Please design the contact that plugs onto a bus bar 6.35 mm thick and carries 3.8 A from it. There are three in each unit, 1,500 a year. The duct can feed 10 kA into a fault.

All heights are from the contact's seat in its insulating block.

- An M4 screw comes up through the middle of the seat.
- A sleeve surrounds the contact for the first 24 mm. At the seat it is 19.1 mm wide across the bar's thickness and 16.4 mm the other way. Leave 0.5 mm of float each side across the thickness.
- The bar is gripped 51 mm up.
- Two steel springs, 16 mm wide and 0.76 thick, back the contact from outside. They start 4 mm up and press at 49.5 mm. One 3 mm rivet across both holds them, 28 mm up.
- Guide arms reach 79.9 mm and must meet the duct first.

The fitter pushes it on blind, from a lift.

A fork with two sprung leaves grips both faces of the bar and needs no access from the front. I cut it from 1.21 mm phosphor bronze, which conducts and springs, and bend it at a radius of 2.42 mm, two thicknesses.

The legs stand straight for 21 mm, 16.6 mm apart over their outsides. With the backing springs that makes 18.1 mm, which leaves the 0.5 mm of float in the sleeve. Above, the leaves lean in to a gap of 3.8 mm, so a 6.35 mm bar spreads each by 1.3 mm. The grip, an estimated 55 N with the springs, is still to be tested.

The tips flare to a mouth of 13.9 mm, so a bar can be 3.8 mm off centre and still enter. They end 61 mm up, well behind the guide arms.

The rivet holes are 3.8 mm for a 3 mm rivet. A clinched nut in the floor takes the screw, because a thread in 1.21 mm of bronze would have under two turns.

The model, in FreeCAD:

```python
"""Stab jaw."""

import FreeCAD as App
import Part
from FreeCAD import Vector

CLINCH = 5.4  # hole for an M4 clinch nut
STAB_W = 16
STAB_T = 1.21
ROOT, KNEE, PINCH, TIP = 8.3, 21, (3, 51), (8, 60)
RIVET_AT = 28


def bent(points, t, radius):
    """Section of a bent strip: the points follow one face, and the metal lies to their left."""
    points = [Vector(x, 0, z) for x, z in points]
    lefts = [Vector(a.z - b.z, 0, b.x - a.x).normalize() for a, b in zip(points, points[1:])]
    edges = []
    for depth in (0, t):
        here = points[0] + lefts[0] * depth
        for corner, a, b in zip(points[1:], lefts, lefts[1:]):
            reach = radius + t if a.x * b.z - a.z * b.x > 0 else -radius
            centre = corner + (a + b) * (reach / (1 + a.dot(b)))
            arc = [centre + way * (depth - reach) for way in (a, (a + b).normalize(), b)]
            edges.append(Part.LineSegment(here, arc[0]).toShape())
            edges.append(Part.Arc(*arc).toShape())
            here = arc[2]
        edges.append(Part.LineSegment(here, points[-1] + lefts[-1] * depth).toShape())
    for end in (0, -1):
        edges.append(Part.LineSegment(points[end], points[end] + lefts[end] * t).toShape())
    return Part.Face(Part.Wire(Part.sortEdges(edges)[0]))


def both_legs(leg):
    return [(-x, z) for x, z in reversed(leg)] + leg


def leaf_face(z):
    return ROOT - (ROOT - PINCH[0]) * (z - KNEE) / (PINCH[1] - KNEE)


section = bent(both_legs([(ROOT, 0), (ROOT, KNEE), PINCH, TIP]), STAB_T, 2 * STAB_T)
jaw = section.translated(Vector(0, -STAB_W / 2, 0)).extrude(Vector(0, STAB_W, 0))
jaw = jaw.cut(Part.makeCylinder(CLINCH / 2, 3 * STAB_T, Vector(0, 0, -STAB_T)))
for s in (-1, 1):
    leaf = Vector(s * leaf_face(RIVET_AT), 0, RIVET_AT)
    out = Vector(s * (PINCH[1] - KNEE), 0, ROOT - PINCH[0]).normalize()
    jaw = jaw.cut(Part.makeCylinder(3.8 / 2, 4, leaf + out * 2, out * -1))

result = jaw
Part.show(result)
```
